We need the disc that joins hub and rim in the road wheels of a small tracked robot. The hub is 60 mm across, with a 64 mm collar that the disc can rest against. The rim is a tube of 174 mm bore and 48 mm width, and the disc stands at its middle.

The tread is at 115 mm radius. It carries up to 2,500 N towards the axle, and 600 N sideways when the robot pivots on the spot. Mud and stones get everywhere. Six wheels a robot make 600 a year, and weight matters.

The sideways load decides the thickness. At the tread it makes 600 × 0.115 = 69 N m, which the disc carries in bending. At the hub the peak is at most 69,000/(π × 30) = 732 N mm per mm, or 274 MPa in a 4 mm plate. S355 takes that, and mild steel would not. At 3 mm the same sum gives 488 MPa, so 4 mm it is.

The disc is laser cut, 173.7 mm across with a 60.3 mm bore. That leaves 0.15 mm a side at rim and hub, enough to slide together and close enough to centre the parts for welding.

Five 36 mm holes on a 124 mm circle take out 160 g a wheel and let mud through. They sit towards the rim, where the bending is lower, and leave 14 mm to the hub's weld, 37 mm between holes and nearly 7 mm at the rim.

The part in build123d (millimetres):

```python
"""Wheel web."""

import math
from build123d import *

WALL = 3
PLATE = 4
RIM_D = 180
HUB_D = 60
WEB_HOLES, WEB_HOLE_D, WEB_HOLE_PCD = 5, 36, 124


def ring_of(count, pcd, start=90):
    return [(pcd / 2 * math.cos(a), pcd / 2 * math.sin(a)) for a in (math.radians(start + 360 * k / count) for k in range(count))]


def holes(d, spots):
    """Round holes in the sketch that is open."""
    with Locations(*spots):
        Circle(d / 2, mode=Mode.SUBTRACT)


with BuildPart() as web:
    with BuildSketch():
        Circle(RIM_D / 2 - WALL - 0.15)
        holes(HUB_D + 0.3, [(0, 0)])
        holes(WEB_HOLE_D, ring_of(WEB_HOLES, WEB_HOLE_PCD))
    extrude(amount=PLATE)

result = web.part
```
